A paralysed calf, about 95 mm wide at 60 mm below the knee axis and narrower further down, rests all day in the metal shell of a left leg brace, and this part keeps skin and clothing off the metal; 20 are needed a year. With the knee axis as datum on the shell's flat pattern, x to the rear and y up, the shell's edge runs smoothly through (−43, −40), (−8, −21), (40, −55), (114, −113), (196, −64), (252, −66), (208, −142), (132, −236), (70, −270), (8, −314) and (−34, −160); from x = 33 the shell, 3.42 mm thick, turns 90° round the leg at 42.5 mm inside radius, runs flat for 24 mm at y = −60, and turns 90° again on a line leaning 4°, so that it narrows downward. Screw and rivet heads stand up to 2.75 mm out of its inner face, and a 4.3 mm hole at (25, −48) can take a rivet.

The leg must not feel the screw heads or the shell's edge. Foam 6 mm thick leaves 3.25 mm over the tallest head. It also leaves 109 − 12 = 97 mm across the shell at y = −60, which a 95 mm calf fits.

The pad follows the shell's whole outline, so no metal rim is left bare on the inside. It is cut flat by laser, then bent warm over a form, so it lies in the shell without pulling at the glue. Its outside takes the shell's 42.5 mm radius and its inside 36.5 mm.

The flat pattern is not a copy of the shell's. The pad's middle layer lies 4.71 mm nearer the leg, so each quarter turn needs 4.71 × π/2 = 7.4 mm less length.

The pad has no rivet, and covers the shell's hole at (25, −48). A rivet there would keep the top from peeling where the leg slides in, but it would fail the leg. With a grip of 6.5 mm, shell included, 3.08 mm of foam would stay under its 2.4 mm head, and bare metal would lie only 6 − 3.08 − 2.4 = 0.5 mm below the pad's face, against skin that cannot feel a sore begin. So contact adhesive right up to the edge holds the top alone, which may peel in time and must be looked at and glued again.

The model, in CadQuery:

```python
"""Left calf pad."""

import math
import cadquery as cq

CALF_THICK, CALF_PAD_THICK = 3.42, 6  # the metal shell, and this pad
CALF_BEND_AT, CALF_RADIUS, CALF_FLAT, CALF_FLAT_AT, CALF_TAPER = 33, 42.5, 24, -60, 4
CALF_TOP = [(-43, -40), (-32, -24), (-8, -21), (16, -25), (40, -55), (70, -95), (114, -113), (160, -98), (196, -64), (226, -44), (246, -48), (252, -66)]
CALF_INSIDE = [(244, -100), (208, -142), (168, -192), (132, -236)]
CALF_BOTTOM = [(100, -254), (70, -270), (52, -302), (30, -317), (8, -314), (-2, -300)]
CALF_FRONT = [(-16, -232), (-34, -160), (-43, -95)]
REACH = 400


def allowance(radius, t):
    """The length of flat that a quarter turn takes up."""
    return math.pi / 2 * (radius + t / 2)


def calf_bends(radius, t):
    """Two quarter turns round the leg; the second leans, so that the shell narrows toward the ankle."""
    second_at = CALF_BEND_AT + allowance(radius, t) + CALF_FLAT
    return [
        cq.Location((CALF_BEND_AT, 0, 0)),
        cq.Location((second_at, CALF_FLAT_AT, 0), (0, 0, 1), -CALF_TAPER),
    ]


def lined(points, closer):
    """Points of a flat, moved to the flat of a layer whose middle lies so much closer to the axes of its bends."""
    length = allowance(CALF_RADIUS, CALF_THICK)
    moved = []
    for x, y in points:
        shift = 0
        for frame in calf_bends(CALF_RADIUS, CALF_THICK):
            along = (frame.inverse * cq.Location((x, y, 0))).toTuple()[0][0]
            shift += min(max(along / length, 0), 1) * math.pi / 2 * closer
        moved.append((x - shift, y))
    return moved


def beyond(frame, start):
    """The part of the plane that lies past a line across a bend."""
    corners = [(start, -REACH, 0), (600, -REACH, 0), (600, REACH, 0), (start, REACH, 0)]
    return cq.Face.makeFromWires(cq.Wire.makePolygon(corners, close=True)).moved(frame)


def turned(radius, share):
    """Where the cut across the sheet lies, that share of the way through the bend."""
    return cq.Location((0, 0, -radius), (0, 1, 0), 90 * share) * cq.Location((0, 0, radius))


def bent_strip(blank, frame, radius, t):
    """The part of a blank that lies in a bend, wrapped round it, in the frame of the bend."""
    length = allowance(radius, t)
    steps = max(8, round(length / 3))
    local = blank.moved(frame.inverse)
    spans = []
    for k in range(steps + 1):
        x = length * k / steps
        line = cq.Edge.makeLine(cq.Vector(x, -REACH, 0), cq.Vector(x, REACH, 0))
        ys = [v.Y for v in line.intersect(local).Vertices()]
        spans.append((min(ys), max(ys)))

    sections = [
        cq.Wire.makePolygon(
            [(0, low, -1), (0, high, -1), (0, high, t + 1), (0, low, t + 1)], close=True
        ).moved(turned(radius, k / steps))
        for k, (low, high) in enumerate(spans)
    ]
    low, high = min(s[0] for s in spans) - 5, max(s[1] for s in spans) + 5
    band = (
        cq.Workplane("YZ")
        .polyline([(low, 0), (high, 0), (high, t), (low, t)])
        .close()
        .revolve(90, (0, -radius), (1, -radius))
    )
    return band.intersect(cq.Workplane(obj=cq.Solid.makeLoft(sections))).solids().val()


def slabs(flat, t):
    return [cq.Solid.extrudeLinear(f, cq.Vector(0, 0, t)) for f in flat.clean().Faces()]


def formed(blank, radius, t):
    """A flat blank, t thick, with its bends running outward from the face that stays flat."""
    bends = calf_bends(radius, t)
    length = allowance(radius, t)
    solids = slabs(blank.cut(beyond(bends[0], 0)), t)
    place = cq.Location()
    for k, frame in enumerate(bends):
        solids.append(bent_strip(blank, frame, radius, t).moved(place * frame))
        place = place * frame * turned(radius, 1) * cq.Location((-length, 0, 0)) * frame.inverse
        flat = blank.intersect(beyond(frame, length))
        if k + 1 < len(bends):
            flat = flat.cut(beyond(bends[k + 1], 0))
        solids += [s.moved(place) for s in slabs(flat, t)]
    return solids[0].fuse(*solids[1:], tol=1e-4).clean()


# Without a hole: a rivet's head would lie too close to the skin.
outline = cq.Workplane("XY").spline(
    lined(CALF_TOP + CALF_INSIDE + CALF_BOTTOM + CALF_FRONT, (CALF_THICK + CALF_PAD_THICK) / 2),
    periodic=True,
    makeWire=True,
)
calf_pad_flat = cq.Face.makeFromWires(outline.val())

pad = formed(calf_pad_flat, CALF_RADIUS - CALF_PAD_THICK, CALF_PAD_THICK)

result = cq.Workplane(obj=pad)
```
